Design the central gear of a three-finger gripper, 20 a year. It sits on a gear motor's shaft and turns three finger wheels together, back and forth through about 107°.

The shaft is 10 mm with a 3 mm wide key, 7 mm long, which stands 1.2 mm above the shaft. The gear rests on the shaft's shoulder, and retaining compound holds it there. The wheels have 27 teeth of module 1, 20° pressure angle, 8 mm wide, and their axes lie 33 mm from the shaft's, 120° apart. Shaft end and wheels share the same 8 mm of height. The housing leaves a 22 mm radius round the shaft.

The motor gives 14 N m at its current limit, at 20 rpm, and holds its grip for long spells. The gears are greased and behind a lid. Fingers should have little free play.

A centre distance of 33 mm with 27-tooth wheels calls for 39 teeth. The tip radius is then 20.5 mm, which clears the housing by 1.5 mm. I keep the full 8 mm of width.

The teeth bend little: 14 N m ÷ 3 ÷ 19.5 mm = 240 N at each wheel, or roughly 75 MPa at the root. Their flanks and the key decide the material. Where the flanks touch, the pressure is 190 x 2.5 x √(240 ÷ (8 x 27) x 66 ÷ 39) = 650 MPa, about twice what mild steel bears without pitting. The key presses on the keyway's flank with about 14 ÷ 0.0056 = 2,500 N over 7 x 1.2 mm, some 300 MPa. Mild steel would yield there, so the gear is 42CrMo4, quenched and tempered to about 300 HB, which bears both and can still be hobbed.

It is turned, broached for the key and hobbed, with no hub or lightening holes. The teeth are cut 0.08 mm thin, enough to run freely without much play at the fingers.

The part in build123d (millimetres):

```python
"""Centric pinion."""

import math
from types import SimpleNamespace as Sizes
from build123d import *

CUT = Mode.SUBTRACT
MOTOR_SHAFT = 10
MOTOR_KEY = 3
MODULE = 1
GEAR_WIDTH = 8
BACKLASH = 0.08
CENTRIC = Sizes(body=66, head=22, lid=9, seam=14, lobe=18, pinion=39, wheel=27, arm=32, swing=79, shut=155, turn=60, screws=(60, 180, 300), rpm=20, rated=5, peak=14)
CENTRIC.pivot = MODULE * (CENTRIC.pinion + CENTRIC.wheel) / 2


def polar(r, angle):
    return r * math.cos(math.radians(angle)), r * math.sin(math.radians(angle))


def gear_outline(teeth, z=0):
    """Involute teeth of 20 degrees, one of them on +x."""
    pitch = MODULE * teeth / 2
    base, root, tip = pitch * math.cos(math.radians(20)), pitch - 1.25 * MODULE, pitch + MODULE
    involute = lambda r: math.degrees(math.tan(math.acos(min(base / r, 1))) - math.acos(min(base / r, 1)))
    half = lambda r: math.degrees((math.pi * MODULE - 2 * BACKLASH) / 4 / pitch) + involute(pitch) - involute(r)
    with BuildSketch(Plane.XY.offset(z)) as shape:
        with BuildLine():
            for k in range(teeth):
                a, step = 360 * k / teeth, 360 / teeth
                for side in (-1, 1):
                    ThreePointArc(*[polar(r, a + side * half(r)) for r in (root, pitch, tip)])
                Line(polar(tip, a - half(tip)), polar(tip, a + half(tip)))
                Line(polar(root, a + half(root)), polar(root, a + step - half(root)))
        make_face()
    return shape.sketch


KEYWAY_TOP = MOTOR_SHAFT / 2 + 1.4
teeth = CENTRIC.pinion

with BuildPart() as gear:
    extrude(gear_outline(teeth), GEAR_WIDTH)
    Hole(MOTOR_SHAFT / 2)
    Box(KEYWAY_TOP, MOTOR_KEY, GEAR_WIDTH, align=(Align.MIN, Align.CENTER, Align.MIN), mode=CUT)

result = gear.part
```
